This block heats nitrogen from 25 to 100 °C and blows it through a bowl wall onto spinning wafers: about 125 l/min with 2.2 bar at the machine's inlet, never over 150 l/min with 2.4 bar there, and with 3.3 bar possible in the block itself in a fault. It sits on a gasketed pad of 40 × 130 mm; from the pad's centre, eight 13 mm openings lie at 15 mm pitch along its length, and M4 tapped holes at ±14.5 mm across and 0 and ±58 mm along. It takes a G3/8 cartridge heater, 12.7 mm thick and 112 mm long, and a G1/8 fitting for unheated purge gas, both from the rear end, a G1/4 gas inlet, a G1/8 thermostat with a 5 × 22 mm probe, a 130 °C cut-out on a 4 mm long M4 stud, and in the front end a G1/8 screw plug with a 7 mm long thread; the gas must stay free of particles and metal ions, and 200 blocks are made a year.

The gas has to pass the heater, be measured, and then reach eight jets at equal pressure. One milled and cross-drilled block of 316L does all three; it stands the heat and can be electropolished.

The heater lies in a 15.3 mm bore, which leaves a 1.3 mm gap round it. Gas enters 25 mm from the rear end and runs 87 mm forward along this gap. The thermostat's probe stands across the bore just beyond the heater's tip, so it feels the gas that leaves. The cut-out's hole ends 4 mm above the same bore.

A 5 mm link leads down to the gallery, which the purge gas enters directly. The gallery is drilled from both ends, and the screw plug closes the front one. At its narrowest, 8 mm, its section is 50 mm², ten times the jets' 8 × 0.64 = 5.1 mm², so little pressure is lost between the first jet and the last. The 0.9 mm jets should pass 125 l/min with 2.2 bar at the machine's inlet; that is to be tested. Heating this flow takes 2.6 g/s × 1.04 × 75 = 200 W.

The part in CadQuery (millimetres):

```python
"""Heater manifold. Gas runs forward along the cartridge, past the thermostat's probe, down a link and back to eight jets: 125 l/min with 2.2 bar at the machine's inlet"""

import cadquery as cq

CLEAR = {3: 3.4, 4: 4.5, 5: 5.5, 6: 6.6, 8: 9}
G18, G14, G38 = 9.73, 13.16, 16.66  # ISO 228 pipe threads
PIPE_CORE = {G18: 8.8, G14: 11.8, G38: 15.3}
PORT_DEPTH = {G18: 9, G14: 11, G38: 11, 5: 6}
PORT_HOLE = {G18: 10.5, G14: 13.5, 5: 7}  # with room for the tap's lead
EDGE_BREAK = 1
PAD = (40, 130)
NOZZLES = 8
NOZZLE_PITCH = 15
JET_D = 0.9
NOZZLE_Y = [(k - (NOZZLES - 1) / 2) * NOZZLE_PITCH for k in range(NOZZLES)]
PAD_SCREW_AT = [(x, y) for x in (-14.5, 14.5) for y in (-58, 0, 58)]
GALLERY_L = 122
HEATER_MANIFOLD_H, GAS_GALLERY_Z, HEATER_Z, HEATER_INLET_Y, HEATER_LINK_Y, CUT_OUT_Y = 49, 9, 31, 40, -54, 0
GAS_GALLERY_D = 8
HEATER_LINK_D = 5
CUT_OUT_HOLE_DEPTH = 6
HEATER_PORTS = [(1, HEATER_Z, G38, GALLERY_L), (1, GAS_GALLERY_Z, G18, PAD[1] / 2), (-1, GAS_GALLERY_Z, G18, PORT_HOLE[G18])]  # rear or front end, height, thread, depth drilled


def drill(part, at, way, d, depth, pointed=False):
    at, way = cq.Vector(*at), cq.Vector(*way)
    part = part.cut(cq.Solid.makeCylinder(d / 2, depth, at, way))
    if pointed:
        part = part.cut(cq.Solid.makeCone(d / 2, 0, 0.3 * d, at + way * depth, way))
    return part


PLUS_Y = (0, 1, 0)
UP = (0, 0, 1)
DOWN = (0, 0, -1)


rear = PAD[1] / 2
part = (
    cq.Workplane("XY")
    .box(*PAD, HEATER_MANIFOLD_H, centered=(True, True, False))
    .faces(">Z")
    .edges()
    .chamfer(EDGE_BREAK)
    .faces(">Z")
    .workplane(origin=(0, 0, 0))
    .pushPoints(PAD_SCREW_AT)
    .hole(CLEAR[4])
)
part = drill(part, (0, -rear, GAS_GALLERY_Z), PLUS_Y, GAS_GALLERY_D, rear)
for end, z, port, depth in HEATER_PORTS:
    part = drill(part, (0, end * rear, z), (0, -end, 0), PIPE_CORE[port], depth, pointed=True)
    part = drill(part, (0, end * rear, z), (0, -end, 0), port, PORT_DEPTH[port])
part = drill(part, (0, HEATER_INLET_Y, HEATER_MANIFOLD_H), DOWN, G14, HEATER_MANIFOLD_H - HEATER_Z)
part = drill(part, (0, HEATER_LINK_Y, HEATER_MANIFOLD_H), DOWN, HEATER_LINK_D, HEATER_MANIFOLD_H - GAS_GALLERY_Z)
part = drill(part, (0, HEATER_LINK_Y, HEATER_MANIFOLD_H), DOWN, G18, HEATER_MANIFOLD_H - HEATER_Z)
part = drill(part, (0, CUT_OUT_Y, HEATER_MANIFOLD_H), DOWN, 4, CUT_OUT_HOLE_DEPTH)
for y in NOZZLE_Y:
    part = drill(part, (0, y, 0), UP, JET_D, GAS_GALLERY_Z)

result = part
```
